Where a micro servo pulls two pushrods on opposite sides, this lever links them to its shaft. One goes into each kit, so 500,000 are needed a year.

- Reach: hook points for 0.9 mm wire at 6.5, 9, 11.5 and 14 mm on both sides of the axis
- Load: the servo's stall, 0.16 N m, on one side alone
- Shaft: a 3.3 mm long spline with 21 teeth, 4.9 mm across the crests and 4.55 mm at the roots
- Retention: an axial 2 mm tapping screw, 5 mm long with a 3.5 mm head, which needs about 4 mm in the shaft
- No play on the spline
- Fitted by hand, outdoors or at a bench

The long reach makes bending the main question. At 14 mm the stall pulls with 0.16 N m / 14 mm = 11.4 N. The arm is weakest at the hub's edge, 10.5 mm from that pull, where it is 5.35 mm wide: 6 x 11.4 x 10.5 / (1.5 x 5.35²) = 17 MPa. PA6 bears about 45, so a 1.5 mm plate is enough and needs no ribs.

The arms taper from 6 mm to 3.4 mm, since the bending falls toward the tip. That still leaves 1.2 mm round the last 1 mm hole.

The hub is 4.2 mm high: a 2.6 mm splined socket, a 1 mm floor for the screw to clamp, and a 0.6 mm recess for its head. The 5 mm screw thus enters the shaft by 4 mm. The socket is 0.03 mm tight, which removes the play and still goes on by hand.

It is injection moulded, with the gate in the tip of one arm.

The model, in FreeCAD:

```python
"""Double horn."""

from math import cos, pi, radians, sin, tan
import FreeCAD as App
import Part
from FreeCAD import Vector

DRAFT = 0.6
LEAD_IN = 0.3
BORE_CHAMFER = 0.1
SPLINE_D, SPLINE_ROOT_D, SPLINE_TEETH = 4.9, 4.55, 21  # micro servo spline 21T x 4.9
HORN_T, HORN_HUB_D, HORN_HUB_H, SOCKET_H, SOCKET_GRIP = 1.5, 7, 4.2, 2.6, 0.03  # the socket is a push fit on the spline
HORN_RECESS_D, HORN_RECESS_H, HORN_BORE_D, ROD_HOLE_D = 4.2, 0.6, 2.2, 1
ARM_ROOT_W = 6
ARM_TIP_W = 3.4
ARM_HOLES = (6.5, 9, 11.5, 14)


def polar(r, angle, z=0):
    return Vector(r * cos(angle), r * sin(angle), z)


def spline_outline(z, play=0):
    """Fine serrations with round crests and roots."""
    step, crest, root = 2 * pi / SPLINE_TEETH, (SPLINE_D + play) / 2, (SPLINE_ROOT_D + play) / 2
    middle = (crest + root) / 2
    edges = []
    for k in range(2 * SPLINE_TEETH):
        at = k * step / 2
        arc = Part.Arc(polar(middle, at - step / 4, z), polar(root if k % 2 else crest, at, z), polar(middle, at + step / 4, z))
        edges.append(arc.toShape())
    return Part.Face(Part.Wire(edges))


def lead_in(d, size=BORE_CHAMFER):
    """The chamfer at the mouth of a bore that rises from z = 0."""
    return Part.makeCone(d / 2 + size, d / 2 - size, 2 * size)


def arm_outline(holes, tip_w):
    """Two opposite tapered arms, with a row of pushrod holes in each."""
    x, root, tip = holes[-1], ARM_ROOT_W / 2, tip_w / 2
    outline = Part.Wire([
        Part.makePolygon([Vector(-x, -tip, 0), Vector(0, -root, 0), Vector(x, -tip, 0)]).Edges[0],
        Part.LineSegment(Vector(0, -root, 0), Vector(x, -tip, 0)).toShape(),
        Part.Arc(Vector(x, -tip, 0), Vector(x + tip, 0, 0), Vector(x, tip, 0)).toShape(),
        Part.LineSegment(Vector(x, tip, 0), Vector(0, root, 0)).toShape(),
        Part.LineSegment(Vector(0, root, 0), Vector(-x, tip, 0)).toShape(),
        Part.Arc(Vector(-x, tip, 0), Vector(-x - tip, 0, 0), Vector(-x, -tip, 0)).toShape(),
    ])
    wires = [outline]
    for r in holes:
        for side in (1, -1):
            wires.append(Part.Wire(Part.makeCircle(ROD_HOLE_D / 2, Vector(side * r, 0, 0))))
    return Part.makeFace(wires, "Part::FaceMakerBullseye")


def horn(outline):
    """A plate with a splined hub; z = 0 is the face with the screw's recess."""
    plate = outline.extrude(Vector(0, 0, HORN_T))
    hub_r = HORN_HUB_D / 2
    hub = Part.makeCone(hub_r, hub_r - HORN_HUB_H * tan(radians(2 * DRAFT)), HORN_HUB_H)
    part = plate.fuse(hub).removeSplitter()
    part = part.cut(spline_outline(HORN_HUB_H, -SOCKET_GRIP).extrude(Vector(0, 0, -SOCKET_H)))
    mouth = lead_in(SPLINE_ROOT_D, LEAD_IN)
    mouth.Placement = App.Placement(Vector(0, 0, HORN_HUB_H), App.Rotation(Vector(1, 0, 0), 180))
    part = part.cut(mouth)
    part = part.cut(Part.makeCylinder(HORN_RECESS_D / 2, HORN_RECESS_H))
    part = part.cut(Part.makeCylinder(HORN_BORE_D / 2, HORN_HUB_H))
    return part.removeSplitter()


def make_double_horn():
    return horn(arm_outline(ARM_HOLES, ARM_TIP_W))


result = make_double_horn()
Part.show(result)
```
